- Corner upright of a floor-standing power cabinet of about 230 kg; all four corners are alike.
- Datum: the edge where the planes of two neighbouring faces would meet; heights from the floor.
- It stands on a floor plate at 83 mm, whose corner is cut off by 35 × 35 mm, and ends under the roof at 1622 mm.
- On both faces the opening starts 78 mm from the datum. Cross rails 20 mm deep butt against the post there.
- Doors are pans 20 mm deep, flush with the faces. Each closes on a foam strip 8 mm wide and 10 mm thick, which should be squeezed by 3 mm and lies 81 to 89 mm from the datum.
- Dusty hall. 240 a year.

One folded section can be the corner, both door jambs and both door stops. I use 2 mm DC01, cut by laser and folded on the brake, 1539 mm long.

From the outside in, each side has a 43 mm face, a jamb 27 mm deep and a lip 15 mm wide. The depth follows from the stop: a 20 mm door plus a foam strip pressed to 7 mm. The lip spans 78 to 93 mm from the corner and is flat from 80 mm, where its bend ends, so the strip lies on it with 1 and 4 mm to spare. The rails' flanges meet the flat jamb and are welded there. Their 2 mm faces, flush with the post's, end at its outer bend of 4 mm radius; that leaves a groove, 4 mm wide in front and 0.5 mm at its root, which the weld fills.

The corner is cut off at 45° to match the floor plate. That makes six bends in all, which stiffen the thin sheet. The section is symmetrical about the diagonal, so the same post fits every corner and needs one cutting file and one bending sequence. It is powder coated with the welded cabinet.

CAD program (FreeCAD, mm):

```python
"""Cabinet post."""

import math

import FreeCAD as App
import Part
from FreeCAD import Vector

SHEET_T = 2
FLOOR_T = 3
PLINTH_Z = 80
SILL_Z = PLINTH_Z + FLOOR_T
JAMB_DEEP = 27
JAMB_LIP = 15
CAB_CUT = 35
CAB_POST = 78
CAB_TOP = 1622


def rounded(corners, z):
    """A face at height z through corners (x, y, radius); radius 0 leaves the corner sharp."""
    points = [Vector(x, y, z) for x, y, radius in corners]
    stops, edges = [], []
    for k, p in enumerate(points):
        radius = corners[k][2]
        if not radius:
            stops.append([p])
            continue
        back = (points[k - 1] - p).normalize()
        on = (points[(k + 1) % len(points)] - p).normalize()
        half = back.getAngle(on) / 2
        leg = radius / math.tan(half)
        middle = p + (back + on).normalize() * (radius * (1 / math.sin(half) - 1))
        stops.append([p + back * leg, middle, p + on * leg])
    for this, following in zip(stops, stops[1:] + stops[:1]):
        if len(this) == 3:
            edges.append(Part.Arc(*this).toShape())
        edges.append(Part.makeLine(this[-1], following[0]))
    return Part.Face(Part.Wire(edges))


face = CAB_POST
cut = CAB_CUT
top = CAB_TOP

inner = SHEET_T  # bend radii
outer = 2 * SHEET_T
shift = SHEET_T * math.tan(math.pi / 8)  # inside corners of the 45 degree bends

section = [
    # outside of the post
    (-face - JAMB_LIP, JAMB_DEEP, 0),
    (-face, JAMB_DEEP, inner),
    (-face, 0, outer),
    (-cut, 0, outer),
    (0, cut, outer),
    (0, face, outer),
    (-JAMB_DEEP, face, inner),
    (-JAMB_DEEP, face + JAMB_LIP, 0),
    # and back along the inside
    (-JAMB_DEEP - SHEET_T, face + JAMB_LIP, 0),
    (-JAMB_DEEP - SHEET_T, face - SHEET_T, outer),
    (-SHEET_T, face - SHEET_T, inner),
    (-SHEET_T, cut + shift, inner),
    (-cut - shift, SHEET_T, inner),
    (-face + SHEET_T, SHEET_T, inner),
    (-face + SHEET_T, JAMB_DEEP + SHEET_T, outer),
    (-face - JAMB_LIP, JAMB_DEEP + SHEET_T, 0),
]

result = rounded(section, SILL_Z).extrude(Vector(0, 0, top - SILL_Z))
Part.show(result)
```
